Fixed ring of a ball slewing bearing that steers a loaded wheel. Heights are from the plane of the ball centres.

- Balls: 36 of 8 mm, with spacers, on Ø122. They must carry load up, down and sideways.
- Outer ring: one piece, bore Ø124, from −10.5 to +10.5. Its seal lips rub on this part at about ±7.5, on Ø120.
- Plate above: underside at +15.5, with a Ø120 recess 1.5 deep. It has eight M6 clearance holes on Ø100 (first at 22.5°), a grease nipple at (0, 50) and a 4.5 mm hole at (0, −50).
- Turning parts: a face at −9 below, and a Ø64 flange inside.
- Load: 3,000 N axial. In straight travel, tilt is 175 N·m toward ±x from driving and 95 N·m toward ±y from side forces; both directions turn with the steering.
- Greased from above; dusty floors.
- 400 a year.

Since the outer ring is in one piece, the balls have to enter through this one. A Ø10 radial hole at −y lets them in, and a separate plug closes it. A 4 mm cross hole at (0, −50) takes the plug's pin, which reaches up into the plate and so also clocks the ring. The hole lies at −y because in straight travel the larger tilt, from driving, loads the ±x sides.

The raceway is a gothic arch of 4.2 mm radius, so that each 8 mm ball can bear up and down at about 45°. The ring is turned from 42CrMo4 tube. Only the raceway is induction hardened, then ground, which leaves the screw threads tough.

It is 25.5 mm high. The top 1.5 mm centres in the plate's recess, and the foot stays 0.5 mm above the turning face. The 86 mm bore clears the flange and leaves 4 mm of wall inside the eight M6 threads. Grease runs down a Ø3 hole and out to the balls through a Ø2 one.

The part in build123d (millimetres):

```python
"""Inner ring. Its foot lies on z = 0, so the plane of the ball centres is at z = 8.5. The constants that end in _Z are heights over the floor."""

from math import asin, cos, degrees, radians, sin, sqrt
from build123d import *

PILOT = 0.03
LEAD = 0.5  # lead-in chamfer
PITCH = {3: 0.5, 4: 0.7, 5: 0.8, 6: 1.0, 10: 1.5}
TAP_RUN = 3  # pitches of core hole under a thread
BAND_Z = 158
BAND_H = 22
SPIGOT_H = 1.5
FLANGE_Z = BAND_Z + BAND_H + SPIGOT_H
RING_Z, RING_H = BAND_Z + BAND_H, 21
BALL_D = 8
BALL_PCD = 122
BALL_PLAY = 0.02
RACE_R = 4.2
RACE_OFFSET = (RACE_R - BALL_D / 2 - BALL_PLAY) / sqrt(2)  # of each arc's centre from the ball's
BALL_Z = RING_Z + RING_H / 2
INNER_D, INNER_BORE, INNER_PCD, INNER_PILOT = 120, 86, 100, 1.5
INNER_Z = FLANGE_Z + 0.5
PLUG_D = 10
PLUG_PIN = 4
PLUG_PIN_R = 50
PLUG_ANGLE = -90
GREASE_D, GREASE_R = 3, 50
PLATE_Z = 206
INNER_H = PLATE_Z + INNER_PILOT - INNER_Z


def polar(r, angle):
    return r * cos(radians(angle)), r * sin(radians(angle))


def circle_of(pcd, count, start=0):
    return [polar(pcd / 2, start + 360 * k / count) for k in range(count)]


GREASE_XY, PLUG_PIN_XY = (0, GREASE_R), polar(PLUG_PIN_R, PLUG_ANGLE)
INNER_SCREWS = circle_of(INNER_PCD, 8, 22.5)
INNER_THREAD = 14


def chamfered(path):
    """A turned contour (diameter, z[, chamfer]) as points (radius, z). Its ends count as meeting a face."""
    points, out = [Vector(p[0] / 2, p[1]) for p in path], []
    for k, (p, given) in enumerate(zip(points, path)):
        size = given[2] if len(given) > 2 else 0
        ways = [(points[j] - p).normalized() if 0 <= j < len(points) else Vector(1 if size < 0 else -1, 0) for j in (k - 1, k + 1)]
        out += [p + way * abs(size) for way in ways] if size else [p]
    return [(p.X, p.Y) for p in out]


def section(outside, inside=()):
    """Half the section of a turned piece; both contours rise along z. A bore's mouth takes a negative chamfer."""
    outer = chamfered(outside)
    inner = chamfered(inside) if inside else []
    if not inner or inner[0][1] > outer[0][1] + 1e-6:
        inner.insert(0, (0, outer[0][1]))
    if inner[-1][1] < outer[-1][1] - 1e-6:
        inner.append((0, outer[-1][1]))
    return Plane.XZ * Face(Wire.make_polygon(outer + inner[::-1]))


def places(face, points):
    """Places on a plane."""
    return [face.location * Pos(*p) for p in points]


def level(z, up=1):
    """A plane at height z whose x is the piece's, looking up or down; its y is the piece's looking up, and reversed looking down."""
    return Plane((0, 0, z), (1, 0, 0), (0, 0, up))


def tapped(d, depth, pitch=None):
    """A blind tapped hole down from z = 0: the thread at its major diameter, and the core hole under it."""
    pitch = pitch or PITCH[d]
    core, floor = d - pitch, depth + TAP_RUN * pitch
    with BuildPart() as hole:
        revolve(section([(0.2, -floor - 0.18 * core), (core, -floor), (core, -depth), (d, -depth), (d, 0)]))
    return hole.part


def raceway(side, radius):
    """The gothic arch of one ring: side 1 is the outer ring's. Points (radius, height over the balls) of its lip, a flank point and its apex."""
    off = RACE_OFFSET
    apex = degrees(asin(off / radius))
    return [(BALL_PCD / 2 + side * (x - off), y - off) for x, y in (polar(radius, a) for a in (85, 45, apex))]


def race_section(side, z, relief=0.0):
    lip, flank, apex = raceway(side, RACE_R + relief)
    up, down = ([(r, z + way * h) for r, h in (lip, flank, apex)] for way in (1, -1))
    return Plane.XZ * Face(Wire([Edge.make_three_point_arc(*up), Edge.make_three_point_arc(*down), Edge.make_line(up[0], down[0])]))


INNER_TURNED = ([(INNER_D - PILOT, 0, LEAD), (INNER_D - PILOT, INNER_H, LEAD)], [(INNER_BORE, 0, -LEAD), (INNER_BORE, INNER_H, -LEAD)])

ball = BALL_Z - INNER_Z
with BuildPart() as ring:
    revolve(section(*INNER_TURNED))
    revolve(race_section(-1, ball), mode=Mode.SUBTRACT)
    with Locations(places(level(INNER_H), INNER_SCREWS)):
        add(tapped(6, INNER_THREAD), mode=Mode.SUBTRACT)
    with BuildSketch(Plane.YZ.rotated((0, 0, PLUG_ANGLE))):  # loading hole
        with Locations((0, ball)):
            Circle(PLUG_D / 2)
    extrude(amount=INNER_D, mode=Mode.SUBTRACT)
    with Locations(PLUG_PIN_XY):
        Hole(PLUG_PIN / 2)
    with Locations((*GREASE_XY, INNER_H)):  # grease way, down and out to the raceway
        Hole(GREASE_D / 2, INNER_H - ball + GREASE_D / 2)
    with BuildSketch(Plane.XZ.offset(-GREASE_R)):
        with Locations((0, ball)):
            Circle(GREASE_D / 2 - 0.5)
    extrude(amount=-INNER_D, mode=Mode.SUBTRACT)

result = ring.part
```
